- Housing and air cylinder of a three-jaw lathe gripper. Datum: axis and front face z = 0; jaws at 0, 120 and 240°.
- Sliders: T-feet 16 mm wide, z −3.8 to −11.4, necks 8.9 mm; 4 mm radial travel.
- Wedge head: 25 mm circle with three flats 9.5 mm from the axis, between the jaws; sweeps z −0.3 to −16.3. Its 12 mm rod needs a 12 × 16.5 × 4 seal.
- Piston: 40 mm bore, 7 mm long, 8 mm stroke.
- Rear cap: 42 mm pilot, 4.5 mm long, with a piston stop that reaches in 5 mm; M5 screws at radius 26.5 on the jaw angles; 3 mm dowel at radius 26.5, 210°.
- Front cover: M2.5 screws at radius 12, between the jaws.
- Two M5 flow controls with 8 mm gaskets.
- Loads: 8 bar; 1,140 N outward on one jaw at z = 23.4.
- Coolant and chips. At most 70 mm across, 52 mm long, 0.3 kg.
- 800 a year; no casting tools.

The mass limit rules out steel, and sliding feet need a hard surface, so I use 6061-T6, hard anodised. The body is turned from bar to 62 × 46.5 mm, then milled.

The coat closes each slot or bore by 0.025 mm in all. Sliders and rod are therefore given 0.075 mm of play as machined, which leaves 0.05 mm to run in.

A 9 mm wall divides cavity and cylinder. It holds the rod-seal groove and, behind it, a 3.5 mm land that guides the rod. The cylinder's mouth has a lead-in for the piston seal.

The slots open at the rim, so sliders enter from outside. A 1 mm relief under them starts at radius 22; further in, the slider lies on the floor and shuts chips out of the cavity.

The front port reaches its chamber through a drilling up from the cylinder floor. The rear port uses a 2 mm drilling slanted to the cap's seat, behind the piston. Three rim scallops carry 5.2 mm mounting holes.

CAD program (build123d, mm):

```python
"""Body."""

import math
from build123d import *

JAWS = 3
JAW_ANGLES = [360 / JAWS * k for k in range(JAWS)]
BETWEEN_JAWS = 180 / JAWS
PLAY = 0.05  # of running fits
ANODISE = 0.025  # half of the hard coat grows outward on each face, so a slot or bore closes by this much
GUIDE_PLAY = PLAY + ANODISE  # of all that fits in the body, before anodising
EDGE = 0.3  # lead-ins and broken edges
DRILL_POINT = 140
PITCH = {2.5: 0.45, 3: 0.5, 5: 0.8}
BODY_D = 62
BODY_L = 46.5
NOSE_CHAMFER = (3, 2.2)  # radial, axial
REAR_CHAMFER = 0.5
SCALLOP_W = 9
SCALLOP_DEPTH = 11
MOUNT_R = 27
MOUNT_HOLE_D = 5.2
FOOT_W = 16
FOOT_TOP = -3.8
FOOT_BOTTOM = -11.4
NECK_SLOT_W = 9.3
SLOT_RELIEF = 1
RELIEF_START = 22  # inside it the slider lies on the floor, which shuts chips out of the cavity
SLOT_END = 13.5  # the slot has its full width from here outward
SLOT_CUTTER_D = 14
CAVITY_GAP = 0.3  # at the wedge's three lobes
CAVITY_FLATS = 9.5  # from the axis; they guide the wedge's head and take its side load
CAVITY_FLOOR = -17.5
ROD_D = 12
ROD_MOUTH_D = 14  # the seal's wiper lip stands in it
ROD_SEAL_Z = CAVITY_FLOOR - 1
ROD_GROOVE_D = 16.5
ROD_GROOVE_W = 4.5
ROD_LAND = 3.5  # the wedge's second guide, on the clean side of the seal
BORE_D = 40
BORE_FLOOR = ROD_SEAL_Z - ROD_GROOVE_W - ROD_LAND
BORE_LEAD = (0.45, 1.3)  # radial, axial; its mouth is wider than the piston's seal
BORE_END = -40.8
CAP_D = 42  # the seat of the flange's pilot, which caps the cylinder
CAP_LEAD = (0.4, 0.7)  # leads the cap seal in
CLOSE_PORT = (35, -20.4)
OPEN_PORT = (76, -37)
PORT_M = 5
PORT_FACE_R = 30.6
PORT_FACE_D = 9
PORT_THREAD = 5.2
AIRWAY_D = 2
RISER_D = 3.5  # joins the closing port to the front chamber
RISER_R = 18
RISER_END = -19
SLANT_Z = -41.3  # a slanted air way runs from the cap's seat, behind the piston, to the opening port
SLANT_ANGLE = 45
SLANT_L = 5.5
COVER_SCREW_R = 12
COVER_M = 2.5
COVER_THREAD = 7.5
FLANGE_SCREW_R = 26.5
FLANGE_M = 5
FLANGE_THREAD = 9
DOWEL_ANGLE = 210
DOWEL_SEAT_D = 2.98  # a press fit in the body
DOWEL_DRILL_D = 2.8
DOWEL_DEPTHS = (4.5, 5.1)  # reamed, drilled
WEDGE_D = 25
WEDGE_FLATS = CAVITY_FLATS - GUIDE_PLAY / 2
WEDGE_CORNER = 4
BOTTOM = (Align.CENTER, Align.CENTER, Align.MIN)


def polar(r, angle):
    return r * math.cos(math.radians(angle)), r * math.sin(math.radians(angle))


def point_length(d):
    """Length of a drill's point."""
    return d / 2 / math.tan(math.radians(DRILL_POINT / 2))


def tap_drill(m):
    return m - PITCH[m]


def drill_depth(m, thread):
    """Depth at full diameter under a blind thread."""
    return thread + 2 * PITCH[m]


def turned(profile):
    """A solid of revolution about Z from (radius, z) corners."""
    with BuildPart() as solid:
        with BuildSketch(Plane.XZ) as section:
            Polygon(*profile, align=None)
        revolve(section.sketch, axis=Axis.Z)
    return solid.part


def drilled(d, depth):
    """The room of a blind hole that runs from z = 0 downward."""
    return turned([(0, 0), (d / 2, 0), (d / 2, -depth), (0, -depth - point_length(d))])


def stepped(d, core, length, depth):
    """The same, drilled to core and then reamed or tapped to d over length, with a lead-in."""
    return turned([(0, 0), (d / 2 + EDGE, 0), (d / 2, -EDGE), (d / 2, -length), (core / 2, -length), (core / 2, -depth), (0, -depth - point_length(core))])


def tapped(m, thread):
    return stepped(m, tap_drill(m), thread, drill_depth(m, thread))


def port_plane(port):
    """A port's spot face: Z points out of the body, X toward the shank."""
    angle, z = port
    return Plane((*polar(PORT_FACE_R, angle), z), x_dir=(0, 0, -1), z_dir=(*polar(1, angle), 0))


def slant_plane():
    """The mouth of the slanted air way: Z points back along the drill."""
    angle = OPEN_PORT[0]
    inward, rearward = polar(-1, SLANT_ANGLE)
    return Plane((*polar(CAP_D / 2, angle), SLANT_Z), z_dir=(*polar(inward, angle), rearward))


def wedge_outline(flats=WEDGE_FLATS, gap=0):
    """The wedge's head seen along the axis: a circle with three flats."""
    with BuildSketch() as outline:
        Circle(WEDGE_D / 2 + gap)
        with PolarLocations(flats, JAWS, BETWEEN_JAWS):
            Rectangle(WEDGE_D, WEDGE_D, align=(Align.MIN, Align.CENTER), mode=Mode.SUBTRACT)
        fillet(outline.vertices(), WEDGE_CORNER + gap)
    return outline.sketch


r, rod, mouth, bore, cap = BODY_D / 2, ROD_D / 2, ROD_MOUTH_D / 2, BORE_D / 2, CAP_D / 2
with BuildPart() as body:
    with BuildSketch(Plane.XZ):
        Polygon((mouth + EDGE, 0), (r - NOSE_CHAMFER[0], 0), (r, -NOSE_CHAMFER[1]), (r, REAR_CHAMFER - BODY_L), (r - REAR_CHAMFER, -BODY_L),
                (cap + CAP_LEAD[0], -BODY_L), (cap, CAP_LEAD[1] - BODY_L), (cap, BORE_END),
                (bore + BORE_LEAD[0], BORE_END), (bore, BORE_END + BORE_LEAD[1]), (bore, BORE_FLOOR),
                (rod + EDGE, BORE_FLOOR), (rod, BORE_FLOOR + EDGE), (rod, ROD_SEAL_Z),
                (mouth, ROD_SEAL_Z), (mouth, CAVITY_FLOOR - EDGE), (mouth + EDGE, CAVITY_FLOOR), align=None)
        with Locations((0, ROD_SEAL_Z)):
            Rectangle(ROD_GROOVE_D, ROD_GROOVE_W, align=(Align.CENTER, Align.MAX), mode=Mode.SUBTRACT)
    revolve(axis=Axis.Z)
    # Wedge cavity
    extrude(wedge_outline(CAVITY_FLATS, CAVITY_GAP), amount=CAVITY_FLOOR, dir=(0, 0, 1), mode=Mode.SUBTRACT)
    chamfer(body.faces().sort_by(Axis.Z)[-1].inner_wires()[0].edges(), EDGE)
    # T-slots, with a relief under the slider's outer end
    with BuildSketch():
        with PolarLocations(0, JAWS):
            Rectangle(BODY_D, NECK_SLOT_W, align=(Align.MIN, Align.CENTER))
    extrude(amount=FOOT_BOTTOM, mode=Mode.SUBTRACT)
    with BuildSketch(Plane.XY.offset(FOOT_BOTTOM)):
        with PolarLocations(RELIEF_START, JAWS):
            SlotOverall(BODY_D, NECK_SLOT_W, align=(Align.MIN, Align.CENTER))
    extrude(amount=-SLOT_RELIEF, mode=Mode.SUBTRACT)
    with BuildSketch(Plane.XY.offset(FOOT_BOTTOM)):
        with PolarLocations(SLOT_END - SLOT_CUTTER_D / 2, JAWS):
            RectangleRounded(BODY_D, FOOT_W, SLOT_CUTTER_D / 2, align=(Align.MIN, Align.CENTER))
    extrude(amount=FOOT_TOP - FOOT_BOTTOM, mode=Mode.SUBTRACT)
    # Scallops with the mounting holes
    with BuildSketch():
        with PolarLocations(MOUNT_R + SCALLOP_W / 2, JAWS, BETWEEN_JAWS):
            SlotCenterToCenter(SCALLOP_W, SCALLOP_W)
    extrude(amount=-SCALLOP_DEPTH, mode=Mode.SUBTRACT)
    with Locations((0, 0, -SCALLOP_DEPTH)), PolarLocations(MOUNT_R, JAWS, BETWEEN_JAWS):
        CounterSinkHole(MOUNT_HOLE_D / 2, MOUNT_HOLE_D / 2 + EDGE, BODY_L, 90)
    # Threads for cover and flange, and the dowel's seat
    for angle in JAW_ANGLES:
        add(Pos(*polar(COVER_SCREW_R, angle + BETWEEN_JAWS)) * tapped(COVER_M, COVER_THREAD), mode=Mode.SUBTRACT)
        add(Pos(*polar(FLANGE_SCREW_R, angle), -BODY_L) * Rot(180, 0, 0) * tapped(FLANGE_M, FLANGE_THREAD), mode=Mode.SUBTRACT)
    add(Pos(*polar(FLANGE_SCREW_R, DOWEL_ANGLE), -BODY_L) * Rot(180, 0, 0) * stepped(DOWEL_SEAT_D, DOWEL_DRILL_D, *DOWEL_DEPTHS), mode=Mode.SUBTRACT)
    # Ports and air ways
    for port in (CLOSE_PORT, OPEN_PORT):
        with Locations(port_plane(port)):
            Cylinder(PORT_FACE_D / 2, 2, align=BOTTOM, mode=Mode.SUBTRACT)
        add(port_plane(port) * tapped(PORT_M, PORT_THREAD), mode=Mode.SUBTRACT)
    add(port_plane(CLOSE_PORT) * drilled(AIRWAY_D, PORT_FACE_R - RISER_R), mode=Mode.SUBTRACT)
    add(Pos(*polar(RISER_R, CLOSE_PORT[0]), BORE_FLOOR) * Rot(180, 0, 0) * drilled(RISER_D, RISER_END - BORE_FLOOR), mode=Mode.SUBTRACT)
    add(slant_plane() * Pos(0, 0, AIRWAY_D) * drilled(AIRWAY_D, AIRWAY_D + SLANT_L), mode=Mode.SUBTRACT)

result = body.part
```
